Air tubes for a robot's gripper run along the outside of the arm in a soft spiral wrap 20 mm in diameter, and clips must hold it there while the arm swings at 180°/s. Each clip sits on a round aluminium tube, 86 mm in diameter on one link and 75 mm on the other, under a steel hose clamp whose band is 9 mm wide and 0.7 mm thick, and it holds the wrap parallel to the tube. The wrap must go in and out by hand without loosening the clamp. The same clip should serve both tubes; 16,000 a year are used, on splashed benches.

One clip has to fit two tube sizes, so its foot is a shallow vee with 7° flanks. It touches either tube at two places in the middle of its length, about 10 mm apart, and cannot rock sideways. The draft leaves 0.08 mm under each end, so alone the clip could tip by 0.6° along the tube; the tight band, 9 mm wide, holds it level. The foot is 18 mm wide and 16 mm long.

The hose clamp passes through a slot over a tab 2 mm thick and presses that tab onto the tube. The slot has 0.6 mm of play on the band.

The wrap sits in an eye of 19.5 mm, so it is pinched by 0.5 mm and doesn't creep along. The eye opens away from the tube through a 13 mm throat with a flared lead-in. The soft wrap is pressed through by hand, and the 3 mm arms spring a little to help. The eye's centre stands 17 mm above the root of the vee, which keeps the wrap clear of the band.

Springy arms and this number call for injection moulding in PA6. The sides have 0.6° of draft from the middle.

The model, in FreeCAD:

```python
"""Wrap holder. The origin is the root of the vee, midway along the clip; x points away from the tube, z along it."""

import math
import FreeCAD as App
import Part
from FreeCAD import Vector

DRAFT = 1
LEAST_DRAFT = 0.6
CLAMP_WIDTH, CLAMP_T, CLAMP_PLAY = 9, 0.7, 0.6
HOLDER_FOOT, HOLDER_LENGTH, HOLDER_TAB, HOLDER_VEE, HOLDER_WALL = 18, 16, 2, 7, 3
eye, height, slit = 19.5, 17, 13  # the wrap snaps in, and the eye pinches it


def lean(depth, degrees=DRAFT):
    """What draft takes off a width over that depth."""
    return 2 * depth * math.tan(math.radians(degrees))


def band_slot(past=0):
    """The hose clamp's way through a holder, over its tab; it widens toward +y."""
    sections = []
    for along in (0, HOLDER_FOOT + 2 + past):
        y = along - HOLDER_FOOT / 2 - 1
        x = HOLDER_TAB + CLAMP_T + CLAMP_PLAY + lean(along, LEAST_DRAFT)
        z = (CLAMP_WIDTH + CLAMP_PLAY + lean(along, LEAST_DRAFT)) / 2
        sections.append(Part.makePolygon([
            Vector(HOLDER_TAB, y, -z), Vector(x, y, -z), Vector(x, y, z), Vector(HOLDER_TAB, y, z), Vector(HOLDER_TAB, y, -z),
        ]))
    return Part.makeLoft(sections, True)


def tapered(points, depth, inset):
    """A prism up from XY whose sides have moved in by inset at the top; the points run counterclockwise."""
    low = [Vector(x, y, 0) for x, y in points]
    high = []
    for i, p in enumerate(low):
        before = (p - low[i - 1]).normalize()
        after = (low[(i + 1) % len(low)] - p).normalize()
        inward = Vector(-before.y - after.y, before.x + after.x, 0)
        high.append(p + inward * (inset / (1 + before.dot(after))) + Vector(0, 0, depth))
    return Part.makeLoft([Part.makePolygon(low + low[:1]), Part.makePolygon(high + high[:1])], True, True)


toe, half = -HOLDER_FOOT / 2 * math.tan(math.radians(HOLDER_VEE)), HOLDER_LENGTH / 2
inset = lean(half, LEAST_DRAFT) / 2
centre = Vector(height, 0, 0)

clip = tapered([
    (0, 0), (toe, -HOLDER_FOOT / 2), (HOLDER_TAB + 3, -HOLDER_FOOT / 2), (height, -eye / 2),
    (height, eye / 2), (HOLDER_TAB + 3, HOLDER_FOOT / 2), (toe, HOLDER_FOOT / 2),
], half, inset)
clip = clip.fuse(Part.makeCone(eye / 2 + HOLDER_WALL, eye / 2 + HOLDER_WALL - inset, half, centre)).removeSplitter()
clip = clip.cut(Part.makeCone(eye / 2, eye / 2 + inset, half, centre))

knee = height + eye / 8 + slit / 2
clip = clip.cut(tapered([
    (height, -slit / 2), (knee, -slit / 2), (height + eye, -0.875 * eye),  # lead-in
    (height + eye, 0.875 * eye), (knee, slit / 2), (height, slit / 2),
], half, -inset))

clip = clip.fuse(clip.mirror(Vector(0, 0, 0), Vector(0, 0, 1))).removeSplitter()
clip = clip.cut(band_slot())

result = clip
Part.show(result)
```
